At the open end of a spring strut in a pipe robot, this part keeps spring and piston in and guides the piston's 4.9 mm stem. The strut's tube ends in a plain nose, 12.3 mm across and 1.7 mm long, with 7.6 mm of M13 × 0.5 outside thread behind it; the piston's 10.9 mm head rests level with the tube's end and pulls on this part with up to 450 N when the arms fold, and at full compression the eye on the stem comes to 3.5 mm from that end. Eighteen a year, for damp air.

Only 3.5 mm is free beyond the tube, so the end wall is 3 mm thick and leaves 0.5 mm to the eye at full travel. That wall is both the piston's stop and the stem's guide. A 450 N pull shears it round the piston's head with 450 / (π × 10.9 × 3) = 4.4 MPa.

It is turned from 6061 bar, thread and guide in one chucking, so that the stem runs in line with the tube. The stem slides in a 5 mm bore. Hard anodising protects the bore, and the 0.08 mm of play leaves room for the coating. The thread is masked for it: a coating of 0.03 mm, half of it growth, would take 4 × 0.015 = 0.06 mm off the pitch diameter, and a 6H/6g fit is sure of only 0.02 mm.

The thread runs 7.8 mm in from the mouth and covers 7.3 mm of the tube's thread. Behind it a plain 12.5 mm bore takes the tube's nose down to the end wall. The outside is 15 mm, which leaves 1 mm of wall over the thread; the pull is small, so that is enough. The whole cap is 12 mm long.

The model, in OpenSCAD:

```openscad
// Strut cap. z runs along the strut from the pin at its foot: the cap's mouth is at z = 54, the tube's open end at z = 63.

$fn = 96;

LEAD_IN = 0.4;  // chamfer of the outer edges; the bores here have none
TUBE_D = 13;
TUBE_END = 63;
TUBE_PITCH = 0.5;
CAP_D = 15;
CAP_FROM = 54;
CAP_TO = 66;
STEM_D = 5;
CAP_BORE = TUBE_D - TUBE_PITCH;
CAP_TAP = 7.8;
eps = 0.01;

// Flat-bottomed bore, going up from the cap's mouth.
module bore(d, depth) {
    translate([0, 0, CAP_FROM - eps])
        cylinder(d = d, h = depth + eps);
}

function disc_outline(d, length, edge = LEAD_IN, z = 0) = [
    [d / 2 - edge, z],
    [d / 2, z + edge],
    [d / 2, z + length - edge],
    [d / 2 - edge, z + length]
];

CAP_OUTLINE = disc_outline(CAP_D, CAP_TO - CAP_FROM, LEAD_IN, CAP_FROM);

difference() {
    rotate_extrude()
        polygon(concat([[0, CAP_FROM]], CAP_OUTLINE, [[0, CAP_TO]]));
    bore(TUBE_D, CAP_TAP);
    bore(CAP_BORE, TUBE_END - CAP_FROM);
    bore(STEM_D, CAP_TO - CAP_FROM + eps);
}
```
